A robot's rear caster moves up and down on a sprung arm. This part connects the gas spring's lower eye to the arm and stops the arm at the top of its travel. Two a year.

Origin: the eye's centre. X points rearward, Z up.

1. Eye: 18 mm across, 24 mm wide, bored for M8. It lies against the part's outer side. The spring's tube, 22 mm across, stands above it from z = 14 to 122 and moves with the part.
2. Arm: a flat side face from x = 5 to 23, z = 37 to 137, with M6 threads at (14, 50) and (14, 124).
3. A fixed stop has its underside at z = 169. The part must meet it after the arm has risen 35 mm. The stop is a 12.7 mm plate from x = -25 to 14, in line with the part; its inner side is flush with the arm's side face.
4. The chassis wall is at x = -25.
5. The caster swivels about x = 82, 40 mm inboard of the arm's side face. Its wheel is 150 x 32 mm, trails 35 mm, and has its axle at z = -73.
6. Spring force: up to 1,680 N when locked.

Eye, arm and stop can all be served by one flat plate, so it is laser-cut from 12.7 mm 6061-T6. Its holes are drilled in a jig, the M6 ones are counterbored, and it is tumbled and powder-coated.

The thickness gives the eye's M8 screw a full thread. It also resists the sideways bending, because the spring pushes 18 mm beside the plate's middle. That makes 31 N m (1,680 x 0.0184), or 60 MPa across the threaded hole.

The top edge is at z = 134, so it meets the stop after exactly 35 mm. The load goes straight up the plate, and no separate buffer bracket is needed. But the arm's own top is 3 mm higher and slides up the stop's inner side with no gap. If it catches, the travel ends at 32 mm, so the arm's designer is asked to bevel its top edge by 4 mm beside the stop, from x = 5 to 16. At full rise the bevel's foot is then still 1 mm below the stop's underside.

The lower rear corner is cut back on a slant. At the level of the bottom edge the caster's wheel sweeps 79 mm round its swivel. A square corner would stand at 70 mm and be struck; the slanted one stands at about 81 mm.

Both M6 holes have counterbores in the outer side, 11 mm wide and 3 mm deep. On a plain face the lower screw's head, 10 mm across and 6 mm high, would reach to 10.8 mm from the spring's axis, and the tube's radius is 11 mm: only the bevel on the head would keep them apart. Sunk, the head stays 12.7 mm from the axis, so the gap is 1.7 mm. The screws are M6 x 20; with 9.7 mm of plate under their heads, they enter the arm by 10.3 mm.

The model, in FreeCAD:

```python
"""Spring link. It lies on its side: X points forward and Y up, and the eye's centre is at x = -250, y = 148.
z = 0 is the outer side, against which the eye lies."""

import FreeCAD as App
import Part
from FreeCAD import Vector

CASTER_TOP = 185
BOX_X = 225
CASTER_ARM_BACK = 18
CASTER_CARRIAGE_HEIGHT = 30  # HGW20CC
GAS_SPRING_X, GAS_SPRING_LOW = -250, 148
LINK_T, LINK_TOP, LINK_REAR = 12.7, 282, -275
SPRING_LINK_BOLTS = (198, 272)
SCREWS = {6: (6.6, 11)}  # diameters: clearance hole, counterbore

CASTER_HEEL = -BOX_X - CASTER_CARRIAGE_HEIGHT
LINK_BOLTS = [(CASTER_HEEL - CASTER_ARM_BACK / 2, z) for z in SPRING_LINK_BOLTS]


def slab(points, z0, z1, corner):
    corners = [Vector(x, y, z0) for x, y in points]
    solid = Part.Face(Part.makePolygon(corners + corners[:1])).extrude(Vector(0, 0, z1 - z0))
    upright = [e for e in solid.Edges if e.BoundBox.ZLength > (z1 - z0) / 2]
    return solid.makeFillet(corner, upright)


def clear(spots, m, depth, head):
    """Clearance holes for screws, counterbored so deep for their heads."""
    hole, bore = SCREWS[m]
    tools = []
    for x, y in spots:
        tools.append(Part.makeCylinder(hole / 2, depth, Vector(x, y, 0)))
        tools.append(Part.makeCylinder(bore / 2, head, Vector(x, y, 0)))
    return tools


x, z = GAS_SPRING_X, GAS_SPRING_LOW
plate = slab([(x + 12, z - 12), (x + 12, LINK_TOP), (LINK_REAR, LINK_TOP), (LINK_REAR, CASTER_TOP), (x - 12, z - 12)], 0, LINK_T, corner=4)
for tool in clear(LINK_BOLTS, 6, LINK_T, head=3):  # the heads are sunk in the outer side, clear of the gas spring's tube
    plate = plate.cut(tool)
plate = plate.cut(Part.makeCylinder(8 / 2, LINK_T, Vector(x, z, 0)))  # tapped M8

result = plate
Part.show(result)
```
